Design the lever that lifts the moving contact of a 250 V DC breaker and must insulate it from the handle's linkage; 1,000,000 a year, each for 4,000 operations indoors. Measured from its pivot, with x to the rear, y up and z from the contact's mid-plane, a 2 mm pivot pin is pressed in from a shoulder at z = 1 down to z = -4.4, a 1.5 mm link leg turns at (0, -9.5) with its bend starting at z = 2.6, and a 2 mm contact pin is pressed through at (14.5, -1.2) between two ears 7.6 mm apart. The link pushes with about 32 N and the contact pin returns 19 N; when open, the contact's forked tail rests at (3.9, 2.8), with prongs 1.8 to 3 mm either side of the middle, the lever lands on a fixed 2.5 mm post centred at (14.5, -6.6) and should there be urged forward to help reset the latch, and a flag passes at z = -5.8.

This lever has three pivots at exact distances and live copper at one of them. PBT-GF30 insulates, takes up little water and so keeps those distances, and moulding gives all bosses and holes in one shot, along one pull.

A 2 mm plate in the contact's mid-plane joins the pivots, and bosses grow from it only where a pin needs length:
- **Pivot:** 4.6 mm across and 6 mm long, so the pin is held over 5.4 mm. It ends 0.8 mm from the flag.
- **Contact pin:** 7.4 mm wide, which centres the ears with 0.1 mm on each side.
- **Link:** a 1.6 mm hole, 3.5 mm long, ending 0.1 mm below the link's bend.

Both pressed pins get 1.98 mm holes. A 2 mm stub reaches 2.9 mm to each side and catches both prongs of the tail. The lower edge rises 18 degrees toward the rear where it meets the post, so the spring that presses the lever down also slides it forward.

CAD program (OpenSCAD, mm):

```openscad
// Carrier. Turns on the latch lever: the link pushes its eye, and it lifts the moving contact, whose ears straddle its boss.
// Its lower edge slopes on the stop, so the main spring helps to reset the latch.

$fn = 96;
eps = 0.01;

DRAFT = 0.6;
LINK_EYE = [-56.5, -3.5];
EYE_Z = 2.5;
LINK_D = 1.5;
CARRIER_PIN = [-56.5, 6];
CONTACT_PIN = [-42, 4.8];
PIN_D = 2;
PLAY = 0.1;
HUB_D = 4.2;
HUB_Z = 5;
PIN_PRESS = 0.02;
CARRIER_Z = [-1, 1];
CARRIER = [[-1.8, 1.3], [-1.8, -10], [1, -11], [6.5, -6.4, 3], [9.5, -6.9, 2], [16.3, -4.7, 1], [16.3, -1.2], [12.6, 1.3, 2]];
TAIL_REST = [3.9, 1.8];  // on the carrier
TAIL_REST_D = 2;
BLADE_W = 6;
EAR_BEND = 0.8;
EAR_Z = BLADE_W / 2 + EAR_BEND;
ARC_STEPS = 16;

function xy(corner) = [corner[0], corner[1]];

// The unit normal to the left of the line from a to b.
function normal(a, b) = [a[1] - b[1], b[0] - a[0]] / norm(b - a);

// The points of one corner between the normals m and n of its edges, moved inwards by inset.
function corner_points(corner, m, n, inset) =
    let (
        miter = (m + n) / (1 + m * n),
        turn = atan2(m[0] * n[1] - m[1] * n[0], m * n),
        side = sign(turn),
        start = atan2(m[1], m[0])
    )
    len(corner) < 3
        ? [xy(corner) + inset * miter]
        : let (centre = xy(corner) + side * corner[2] * miter)
          [for (i = [0:ARC_STEPS])
              let (a = start + turn * i / ARC_STEPS)
              centre - (side * corner[2] - inset) * [cos(a), sin(a)]];

// An outline through counterclockwise corners [x, y] or [x, y, radius].
function outline(corners, inset = 0) =
    let (count = len(corners))
    [for (i = [0:count - 1])
        let (
            before = xy(corners[(i + count - 1) % count]),
            at = xy(corners[i]),
            after = xy(corners[(i + 1) % count])
        )
        each corner_points(corners[i], normal(before, at), normal(at, after), inset)];

// Extrudes an outline from z0 down to z1, narrowing by the mould's draft.
module drafted(corners, z0, z1) {
    wide = outline(corners);
    narrow = outline(corners, (z0 - z1) * tan(DRAFT));
    n = len(wide);
    polyhedron(
        points = concat(
            [for (p = narrow) [p[0], p[1], z1]],
            [for (p = wide) [p[0], p[1], z0]]
        ),
        faces = concat(
            [[for (i = [0:n - 1]) i]],
            [[for (i = [0:n - 1]) 2 * n - 1 - i]],
            [for (i = [0:n - 1]) let (j = (i + 1) % n) [i, i + n, j + n, j]]
        )
    );
}

// Stands on z0 and narrows towards z1, up or down.
module post(at, d, z0, z1) {
    h = abs(z1 - z0);
    translate([at[0], at[1], z0])
        mirror([0, 0, z1 < z0 ? 1 : 0])
            cylinder(h = h, r1 = d / 2, r2 = d / 2 - h * tan(DRAFT));
}

module bore(at, d, z0, z1) {
    translate([at[0], at[1], z0 - eps])
        cylinder(h = z1 - z0 + 2 * eps, d = d);
}

eye = LINK_EYE - CARRIER_PIN;
pin = CONTACT_PIN - CARRIER_PIN;
low = CARRIER_Z[0];
high = CARRIER_Z[1];

module carrier() {
    difference() {
        union() {
            drafted(CARRIER, high, low);
            post(eye, HUB_D, high, low);
            post(eye, HUB_D, high, EYE_Z);
            for (end = [PLAY - BLADE_W / 2, BLADE_W / 2 - PLAY])
                post(TAIL_REST, TAIL_REST_D, high, end);
            post([0, 0], 4.6, high, -HUB_Z);
            for (end = [PLAY - EAR_Z, EAR_Z - PLAY])
                post(pin, 4.6, high, end);
        }
        bore(eye, LINK_D + PLAY, low, EYE_Z);
        for (at = [[0, 0], pin])
            bore(at, PIN_D - PIN_PRESS, -HUB_Z, HUB_Z);
    }
}

carrier();
```
